The upper half of a motor housing worn on the forearm closes over a 22 mm motor and carries a circuit board. From the housing's axis, with y along it, x across and z up, it meets a lower half on the plane z -7, from y -35 to an end cap at y 51; this is 58 mm wide, but on one side a half-round bulge of 17 mm radius about (-28, 9) takes it out to x -45; M3 screws come up at (-24, -14), (-24, 28.5), (24, -14) and (24, 10), and a loose 3 mm end panel stands between y -33 and -30. The motor's axis is at x -7.7, z 10.2, and the board, 54 x 24 mm, hangs with its underside at z 22, centred on (-9, 9), by two screws from below, 47 mm apart. It sees handling, knocks and wiping; 100 a year.

The motor's top reaches z 21.2, so the board can only lie above it, and it extends 36 mm to one side, past a barrel of 29 mm radius. I therefore keep the barrel as the main form and add a hump 34 mm wide, its top sloped 5 degrees and rounded; past the barrel's side it runs straight down to the lower half's bulge.

A thin shell with inside posts and grooves, 100 times a year, is work for sintered PA12 with a 2 mm wall. Four bosses of 8.4 mm, each joined to the side wall by a rib, have 4 mm holes for melted-in M3 inserts, so the screws can be undone often. The board hangs on two 5.4 mm posts with pilot holes for tapping screws and comes away with the cover. Two thin ribs form a groove that holds the end panel with 0.3 mm of play each side, without screws.

The part in CadQuery (millimetres):

```python
"""Housing cover."""

import math
import cadquery as cq

GAP = 0.3  # between sintered pieces
WALL = 2
PILOT = 1.7
BARREL_R = 29
BARREL_Y = -35
SEAM_Z = -7
CAP_Y = 51
HUMP_X, HUMP_Y, HUMP_W, HUMP_TOP, HUMP_SLOPE = (-45, 26), 9, 34, 33, 5
PANEL_Y = (-33, -30)
HOUSING_SCREWS = [(-24, -14), (-24, 28.5), (24, -14), (24, 10)]
BOARD_T = 1.6
STIM_AT = (-9, HUMP_Y, 22)
STIM_HOLES = [(-23.5, 0), (23.5, 0)]


def dee(inset, start, end):
    """The barrel's arch above the seam, from start to end along Y."""
    r = BARREL_R - inset
    return (
        cq.Workplane("XZ", origin=(0, start, 0))
        .moveTo(-r, SEAM_Z)
        .lineTo(-r, 0)
        .threePointArc((0, r), (r, 0))
        .lineTo(r, SEAM_Z)
        .close()
        .extrude(start - end)
    )


def circles(d, places, start, end):
    return cq.Workplane("XY", origin=(0, 0, start)).pushPoints(places).circle(d / 2).extrude(end - start)


def housing_body(inset):
    """The housing's skin, or with an inset the room inside it, which is open toward the panel."""
    slope = math.radians(HUMP_SLOPE)
    above = (
        cq.Workplane(cq.Plane((0, 0, HUMP_TOP - inset), (0, 1, 0), (math.sin(slope), 0, math.cos(slope))))
        .rect(200, 200)
        .extrude(50)
    )
    hump = (
        cq.Workplane("XY", origin=(sum(HUMP_X) / 2, HUMP_Y, SEAM_Z))
        .slot2D(HUMP_X[1] - HUMP_X[0] - 2 * inset, HUMP_W - 2 * inset)
        .extrude(50 - SEAM_Z)
        .cut(above)
        .faces(">Z")
        .edges()
        .fillet(4 - inset)
    )
    barrel = dee(inset, BARREL_Y - inset, CAP_Y)
    if not inset:
        barrel = barrel.faces("<Y").edges("not <Z").fillet(1)
    return barrel.union(hump)


boards = [(STIM_AT[0] + x, STIM_AT[1] + y) for x, y in STIM_HOLES]

# the room, with the bosses standing inside it
screw_webs = (
    cq.Workplane("XY", origin=(0, 0, SEAM_Z))
    .pushPoints([(x * 1.1, y) for x, y in HOUSING_SCREWS])
    .rect(4, 8.4)
    .extrude(2 - SEAM_Z)
)
room = (
    housing_body(WALL)
    .cut(circles(8.4, HOUSING_SCREWS, SEAM_Z, 2).union(screw_webs))
    .cut(circles(5.4, boards, STIM_AT[2] + BOARD_T, 50))
)
part = housing_body(0).cut(room)

# the ribs that hold the panel
for y in (PANEL_Y[0] - GAP - 1.2, PANEL_Y[1] + GAP):
    part = part.union(dee(WALL - 0.5, y, y + 1.2).cut(dee(WALL + 1.2, y, y + 1.2)))

part = part.cut(circles(4, HOUSING_SCREWS, SEAM_Z, 0))
part = part.cut(circles(PILOT, boards, STIM_AT[2], STIM_AT[2] + 7.2))

result = part
```
